A small brushless motor needs its first gear, 3,000 a year. The motor gives 0.025 N m at 8,100 rpm and reverses often.

Measure from the motor's mounting face, down the shaft. The shaft is 4 mm, plain, and ends at 7.7. The motor's 12 mm pilot takes the first 2 mm. The wheel to be driven has 39 teeth, module 0.6, shift −0.25; its axis is 16.2 mm away and its teeth lie between 3.7 and 7.2. The motor stands on a 3 mm plate with a 12 mm hole for pilot and shaft, and the gear is fitted from the far side. It runs in PTFE grease. The shaft's rear end can be reached while the gear is fitted.

With 16.2 mm between axes and module 0.6 there are 54 teeth in all, so this gear has 15. They are shifted by +0.25, which avoids undercut and pairs with the wheel's −0.25. The tip diameter is 10.5, which clears the 12 mm hole that the gear's top 0.3 mm enters.

The gear is 5 mm wide. Flush with the shaft's end it spans 2.7 to 7.7, covers the wheel's whole face with some to spare both ways, and stays 0.7 off the pilot.

The tooth force is only 25 / 4.5 = 5.6 N, so a plain press fit is enough: the bore is 3.985 on the 4 mm shaft. There is no key or grub screw to unbalance it at 8,100 rpm. The shaft's rear end is backed during pressing, to spare the motor's bearings. A straight tooth form of one height suits pressing and sintering, with hardening after and the bore honed to size.

The part in CadQuery (millimetres):

```python
"""Motor pinion. It is pressed on with the shaft's rear end on the anvil, so that the motor's bearings carry nothing.

Z = 0 is the end flush with the shaft's end, 7.7 from the motor's mounting face; Z runs toward the motor.
"""

from math import acos, cos, degrees, pi, radians, sin, tan
import cadquery as cq

MODULE, SHIFT, BACKLASH = 0.6, 0.25, 0.05
PINION_Z = 15
PINION_W = 5
PINION_BORE = 3.985


def polar(r, angle):
    return r * cos(radians(angle)), r * sin(radians(angle))


def tip_d(teeth, shift):
    return MODULE * (teeth + 2 + 2 * shift)


def gear(teeth, shift):
    """Involute teeth of 20 degrees, one on +X."""
    alpha, tip = radians(20), tip_d(teeth, shift) / 2
    root, base = tip - 2.25 * MODULE, MODULE * teeth / 2 * cos(alpha)

    def half(r):
        roll = acos(min(base / r, 1))
        return degrees((pi / 2 + 2 * shift * tan(alpha) - BACKLASH / MODULE) / teeth + tan(alpha) - alpha - tan(roll) + roll)

    radii = [root + (tip - root) * k / 4 for k in range(5)]
    pitch = 360 / teeth
    sketch = cq.Workplane("XY").moveTo(*polar(root, -half(root)))
    for at in (360 * k / teeth for k in range(teeth)):
        sketch = (
            sketch
            .spline([polar(r, at - half(r)) for r in radii[1:]], includeCurrent=True)
            .threePointArc(polar(tip, at), polar(tip, at + half(tip)))
            .spline([polar(r, at + half(r)) for r in radii[-2::-1]], includeCurrent=True)
            .threePointArc(polar(root, at + pitch / 2), polar(root, at + pitch - half(root)))
        )
    return sketch.close()


result = (
    gear(PINION_Z, SHIFT)
    .moveTo(0, 0)
    .circle(PINION_BORE / 2)
    .extrude(PINION_W)
)
```
